In a motor drive, a mains board and a low-voltage control board stand face to face. A barrier must keep a loose wire or a burst capacitor's foil from bridging them. Positions are (height, depth) in mm from the drive's lower rear edge.
- It covers at least heights 22 to 143 and depths 22 to 140. Beyond that, air distance is enough.
- Four pairs of M3 hexagon spacers, 5.5 across flats, meet at its plane, at (26, 36), (140, 124), (136, 38.5) and (26, 124). Their studs pass through it.
- A board connector, 30.5 mm along the height and 5 mm along the depth, passes at (40, 27).
- The mains side reaches 395 V. The nearest part on it is 5 mm away.
- Fan air blows past; the material must be self-extinguishing.
- 20,000 a year.

A flat film is enough, since the spacers can clamp it and nothing else has to hold it. Polycarbonate in the V0 grade meets the fire demand. At 0.5 mm it is the barrier by itself, at 0.8 kV/mm if a live wire touches one face and earth the other.

The outline is 125.5 × 121.5 mm with 3 mm corners, a little over the area asked for on every side. The four holes are 3.4 mm, so the studs pass and the 5.5 mm hexagons still bear all round. The connector's slot is 32 × 6.4 mm, about 0.7 mm clear on each side. That lets the boards be plugged together after the film is in place.

One stroke of a steel-rule die cuts outline, slot and holes.

The part in FreeCAD (millimetres):

```python
"""Insulating sheet."""

import FreeCAD as App
import Part
from FreeCAD import Vector

POSTS = ((26, 36), (140, 124), (136, 38.5), (26, 124))  # the spacers' height and depth, which are x and y here
FILM_T = 0.5
STACK_AT = (40, 27)


def rect(a0, a1, b0, b1, radius):
    """A block as thick as the film, with its upright edges rounded."""
    block = Part.makeBox(a1 - a0, b1 - b0, FILM_T, Vector(a0, b0, 0))
    upright = [e for e in block.Edges if e.BoundBox.ZLength > FILM_T / 2]
    return block.makeFillet(radius, upright)


def around(at, a, b, radius):
    return rect(at[0] - a / 2, at[0] + a / 2, at[1] - b / 2, at[1] + b / 2, radius)


FILM_OUTLINE, FILM_SLOT, FILM_HOLE = rect(20, 145.5, 20.5, 142, 3), around(STACK_AT, 32, 6.4, 1), 3.4

film = FILM_OUTLINE.cut(FILM_SLOT)
for x, y in POSTS:
    film = film.cut(Part.makeCylinder(FILM_HOLE / 2, FILM_T, Vector(x, y, 0)))

result = film
Part.show(result)
```
